- Leads heat from the transistors on a robot joint's drive board down to a steel plate, at a lasting 7 A.
- Datum: joint axis and the plate's top face; the transistors lie in a row along x, near y 27.
- Board underside at 18 mm. A soft insulating pad, 1 mm thick, 3 W/mK, goes between and should be squeezed by about 15 %.
- Plate: 3 mm thick, with 3.4 holes at (±11.5, 29), reached from below.
- Brake, 50 across, on the axis.
- Motor plug hanging from the board at (0, 31.5): keep 7 mm free on each side and 3 mm inward.
- Board pillar, 5.5 hexagon, at (-19.9, 23.7).
- Housing wall at radius 36.2.
- Yearly need: 600.

Aluminium conducts well and mills quickly, so this is a block of 6061, faced on both ends for good contact. Its height is 17.15 mm. That leaves 0.85 mm under the board and squeezes the 1 mm pad by 15 %.

The outline takes what room its neighbours leave. It is 31 mm long, hollowed to 0.5 mm from the brake and notched 17 mm wide for the motor plug. Behind the notch 2.7 mm of metal still joins the two legs.

The notch's inner corners have a radius of 2 mm and pass the space that must stay free for the plug by 0.2 mm. A notch 15 mm wide, with 2.7 mm corners like the outer ones, would reach 0.6 mm into that space. The wider notch leaves 1.5 mm of metal beside each thread and takes about 5 % of the section. The pad's designer is asked to cut the pad with the same notch, 17 mm wide with 2 mm corners.

With the wider notch about 190 mm² remains. The block then adds 0.0172 / (167 × 0.00019) = 0.5 K/W and the pad about 1.5 K/W, so the pad governs and a better metal would gain little.

Two M3 threads, 7 mm deep, take screws from below and pull the foot flat onto the plate.

CAD program (CadQuery, mm):

```python
"""Small heat bridge."""

import cadquery as cq

PAD_GAP = 0.85
BRIDGE_THREAD = 7
SMALL = dict(
    pillar=18, brake=(50, 11),
    bridge=dict(half=15.5, ys=(21.5, 32.5), notch=(8.5, 28.2, 2), corner=2.7, screw=(11.5, 29)))
PITCH = {2: 0.4, 3: 0.5, 4: 0.7, 5: 0.8, 6: 1, 8: 1.25}


def pair(x, y):
    return [(-x, y), (x, y)]


def blind_thread(m, depth, places):
    """Tapped holes, drilled three pitches deeper, up from each place."""
    thread = cq.Workplane("XY").pushPoints(places).circle(m / 2).extrude(depth)
    drill = cq.Workplane("XY").pushPoints(places).circle((m - PITCH[m]) / 2).extrude(depth + 3 * PITCH[m])
    return thread.union(drill)


def bridge_blank(j, height):
    """Lies under the row of transistors, between the brake and the motor's plug."""
    b = j["bridge"]
    half, ys, notch = b["half"], b["ys"], b["notch"]
    plug = (
        cq.Workplane("XY", origin=(0, notch[1], 0))
        .box(2 * notch[0], 20, height, centered=(True, False, False))
        .edges("|Z").fillet(notch[2])  # its own corners clear the plug
    )
    brake = cq.Workplane("XY").circle(j["brake"][0] / 2 + 0.5).extrude(height)
    return (
        cq.Workplane("XY", origin=(0, ys[0], 0))
        .box(2 * half, ys[1] - ys[0], height, centered=(True, False, False))
        .edges("|Z and >Y").fillet(b["corner"])
        .cut(plug)
        .cut(brake)
    )


def heat_bridge(j):
    """Leads the transistors' heat down to the steel plate on which it stands."""
    holes = blind_thread(3, BRIDGE_THREAD, pair(*j["bridge"]["screw"]))
    return bridge_blank(j, j["pillar"] - PAD_GAP).cut(holes)


result = heat_bridge(SMALL)
```
